The hood of a marking head is one curved sheet, top and front, and needs its left side closed. That side must also hold the hood to the frame, with screws reached from behind.

Datum: the head's middle plane, the rear face of the frame's back plate, and the hood's lower edge; y to the rear, z up.
- The curved sheet ends at x -118. Its inside runs up at y -167, turns with a 43.5 mm radius, and goes back at z 142.
- The back plate has M4 threads in its rear at x -107, z 27 and 122.
- A gusset's outer face is at x -115.
- Behind the plate, the collar begins at x -78.
- A push-on edging goes on the lower edge; its slot is 1.7 mm wide and its lips close to 1.2 mm.

The hood is lifted off for service. It only takes knocks. Number wanted: 300 a year.

The edging grips best on 1.5 mm, and that is enough for a cover that only takes knocks. So the cheek is 1.5 mm DC01, laser cut with one bend.

Its outline follows the inside of the curved sheet, with the same 43.5 mm corner, and its outer face is flush with the sheet's end at x -118. The seam is a corner weld that can be dressed before coating. The inner face stays 1.5 mm clear of the gusset when the hood is lifted.

At the rear an 18 mm flange turns inward and lies against the back of the frame's plate. It ends at x -100, well clear of the collar. Two M4 screws go through it from behind, so none shows at the front or side.

The holes are 5.5 mm instead of the usual 4.5, because a welded hood moves a little. Powder coat follows welding.

CAD program (build123d, mm):

```python
"""Left cheek. The origin lies in the head's middle plane, 86 behind the back plate's rear face and 198 below the hood's lower edge."""

import math
from dataclasses import dataclass
from build123d import *

X, Y, Z = (1, 0, 0), (0, 1, 0), (0, 0, 1)
FRONT = (0, -1, 0)
CUT = Mode.SUBTRACT
PITCH = {2.5: 0.45, 3: 0.5, 4: 0.7, 5: 0.8, 6: 1, 8: 1.25, 10: 1.5}
CLEAR = {2.5: 2.9, 3: 3.4, 4: 4.5, 5: 5.5, 6: 6.6, 8: 9, 10: 11}
ROOMY = {3: 4, 4: 5.5}  # clearance holes where bent or welded pieces meet
DRILL_POINT = 140
LEAD_IN = 0.5
DOWEL_SLOT = 2


@dataclass(frozen=True)
class Holes:
    """A pattern of like holes: their mouths, the way they run in, and how they are finished."""
    at: list
    way: tuple
    d: float
    depth: float
    kind: str = "drill"  # drill, tap, ream, bore (a fit with a flat floor), recess or slot (drawn out along x)
    blind: bool = False
    counterbore: tuple = (0, 0)
    countersink: float = 0
    relief: float = 0  # a thread's mouth is drilled to the clearance size so deep, which gives its screw more length to stretch

    @property
    def core(self):
        return {"tap": round((self.d - PITCH.get(self.d, 0)) * 10 + 0.01) / 10 if self.d > 3 else self.d - PITCH.get(self.d, 0), "ream": round(self.d - 0.2, 1)}.get(self.kind, self.d)

    @property
    def core_depth(self):
        return self.depth + {"tap": 3 * PITCH.get(self.d, 0), "ream": 0.6}.get(self.kind, 0) * self.blind


def roomy(at, way, screw, depth):
    return Holes(at, way, ROOMY[screw], depth)


HEAD_BACK = -86
HEAD_W, HEAD_FRONT, HEAD_R, HOOD_T, HOOD_BEND, HOOD_FLANGE = 236, -254.5, 45, 1.5, 1, 18
FRAME_Z = 199
BACK_PLATE_H = 141
HOOD_TOP, HOOD_BOTTOM = FRAME_Z + BACK_PLATE_H + HOOD_T, 198
HOOD_D = HEAD_BACK + HOOD_T - HEAD_FRONT
HOOD_SCREW_X = 107
HOOD_SCREW_Z = (225, 320)


def outline(corners):
    """A face through corners (x, y), each rounded if it has a radius as its third number."""
    stops = []
    for before, corner, after in zip([corners[-1], *corners], corners, [*corners[1:], corners[0]]):
        p, r = Vector(*corner[:2]), corner[2] if len(corner) > 2 else 0
        a, b = (Vector(*before[:2]) - p).normalized(), (Vector(*after[:2]) - p).normalized()
        half = math.radians(a.get_angle(b)) / 2
        stops.append((p + a * (r / math.tan(half)), p + (a + b).normalized() * (r / math.sin(half) - r), p + b * (r / math.tan(half))) if r else (p,))
    edges = []
    for stop, following in zip(stops, [*stops[1:], stops[0]]):
        if len(stop) == 3:
            edges.append(Edge.make_three_point_arc(*stop))
        if (following[0] - stop[-1]).length > 1e-6:
            edges.append(Edge.make_line(stop[-1], following[0]))
    return Face(Wire(edges))


def rectangle(x, y, r=0):
    return outline([(x[0], y[0], r), (x[1], y[0], r), (x[1], y[1], r), (x[0], y[1], r)])


def span(size, middle=0):
    return middle - size / 2, middle + size / 2


def folded(points, t, r):
    """The section of a bent sheet whose outside runs through the points, turning left; r is the inside radius."""
    ways = [(Vector(*b) - Vector(*a)).normalized() for a, b in zip(points, points[1:])]
    normals = [Vector(-w.Y, w.X) for w in ways]
    inner = [Vector(*p) + (m + n) * (t / (1 + m.dot(n))) for p, m, n in zip(points, [normals[0], *normals], [*normals, normals[-1]])]
    bends = [0 < k < len(points) - 1 for k in range(len(points))]
    return outline([(*p, (r + t) * b) for p, b in zip(points, bends)] + [(p.X, p.Y, r * b) for p, b in zip(inner, bends)][::-1])


def prism(face, axis, ends, mode=Mode.ADD):
    """Extrudes a sketch along an axis; it is drawn in (y, z), (x, z) or (x, y)."""
    plane, way = {"X": (Plane.YZ, X), "Y": (Plane.XZ, Y), "Z": (Plane.XY, Z)}[axis]
    extrude(Pos(Vector(way) * ends[0]) * (plane * face), ends[1] - ends[0], dir=way, mode=mode)


def facing(at, way):
    return Plane(origin=at, z_dir=way).location


def slot_faces(h):
    return [Plane(p, x_dir=X, z_dir=h.way) * rectangle(span(h.d + DOWEL_SLOT), span(h.d), h.d / 2) for p in h.at]


def bore(*patterns):
    """Cuts patterns of holes."""
    for h in patterns:
        if h.kind == "slot":
            extrude(slot_faces(h), h.depth, dir=h.way, mode=CUT)
            continue
        r, (wide, sunk) = h.d / 2, h.counterbore
        mouth = [(wide / 2, 0), (wide / 2, sunk), (r, sunk)] if wide else [(h.countersink / 2, 0), (r, h.countersink / 2 - r)] if h.countersink else [(r, 0)]
        if h.relief:
            wide = CLEAR[h.d] / 2
            mouth = [(wide, 0), (wide, h.relief), (r, h.relief + (wide - r) / math.tan(math.radians(DRILL_POINT / 2)))]
        floor = [(0, h.depth)]
        if h.blind and h.kind in ("tap", "ream"):
            floor = [(h.core / 2, h.depth), (h.core / 2, h.core_depth), (0, h.core_depth + h.core / 2 / math.tan(math.radians(DRILL_POINT / 2)))]
        elif h.kind == "bore" and not h.blind:
            floor = [(r + LEAD_IN, h.depth), (0, h.depth)]
        wall = [(r, h.depth - LEAD_IN * (h.kind == "bore" and not h.blind))]
        cutter = Solid.revolve(Plane.XZ * outline([(0, 0), *mouth, *wall, *floor]), 360, Axis.Z)
        add([facing(p, h.way) * cutter for p in h.at], mode=CUT)


CHEEK_HOLES = roomy([(HOOD_SCREW_X, HEAD_BACK + HOOD_T, z) for z in HOOD_SCREW_Z], FRONT, 4, HOOD_T)


def make_right_cheek():
    w, front, rear, top = HEAD_W / 2, HEAD_FRONT + HOOD_T, HEAD_FRONT + HOOD_D, HOOD_TOP - HOOD_T
    with BuildPart() as cheek:
        prism(folded([(w, front), (w, rear), (w - HOOD_FLANGE, rear)], HOOD_T, HOOD_BEND), "Z", (HOOD_BOTTOM, top))
        prism(outline([(front, HOOD_BOTTOM), (rear, HOOD_BOTTOM), (rear, top), (front, top, HEAD_R - HOOD_T)]), "X", (0, w), Mode.INTERSECT)
        bore(CHEEK_HOLES)
    return cheek.part


with BuildPart() as cheek:
    add(mirror(make_right_cheek(), Plane.YZ, mode=Mode.PRIVATE))

result = cheek.part
```
